Two gears of a servo turn separately on one fixed axis, and this part is that axis. It must go in by hand and find its upper support when the cover is lowered over it unseen.

Heights are from the floor of the lower support, z = 0.
- Lower support: blind brass hole, 2.00 mm, mouth at z = 1.35.
- Upper support: brass through hole, 2.00 mm, z 10.8 to 12.6. The cover's ceiling is at z = 13.55.
- Lower gear: steel bore about 2.015 mm, z 1.35 to 4.65, up to 4,650 rpm.
- Upper gear: brass bore 2.00 mm, z 4.65 to 10.6, up to 290 rpm.

At stall the upper gear pushes sideways with 154 N at z = 6.45 and 59 N at z = 9.5; treat them as in line. Greased. 20,000 a year.

Taking the supports at the middle of their holes, the two forces bend the pin with about 490 N mm. On a 1.99 mm diameter that is 635 MPa. Bearing steel 100Cr6, hardened, carries this with margin and resists wear from the steel gear bore.

The shape is a plain cylinder, so it is cut from wire, hardened and centreless ground. The 1.99 mm diameter leaves 0.01 mm in the 2.00 mm holes: free enough to drop in by hand, with little tilt for the gears.

At 13.3 mm long it stands on the lower floor, passes right through the upper support and stops 0.25 mm below the ceiling. It is trapped there and needs no press or clip. Both ends taper by 0.15 mm a side over 0.3 mm. The taper guides it into the cover's hole, and with both ends alike it cannot be fitted upside down.

The part in OpenSCAD (millimetres):

```openscad
// Centre pin.

$fn = 96;

LEAD_IN = 0.3;
PIN_D = 1.99;
PIN_L = 13.3;

// A solid of revolution about z through (diameter, z) corners.
module turned(profile) {
    rotate_extrude()
        polygon([for (p = profile) [p[0] / 2, p[1]]]);
}

turned([
    [0, 0],
    [PIN_D - LEAD_IN, 0],
    [PIN_D, LEAD_IN],
    [PIN_D, PIN_L - LEAD_IN],
    [PIN_D - LEAD_IN, PIN_L],
    [0, PIN_L]
]);
```
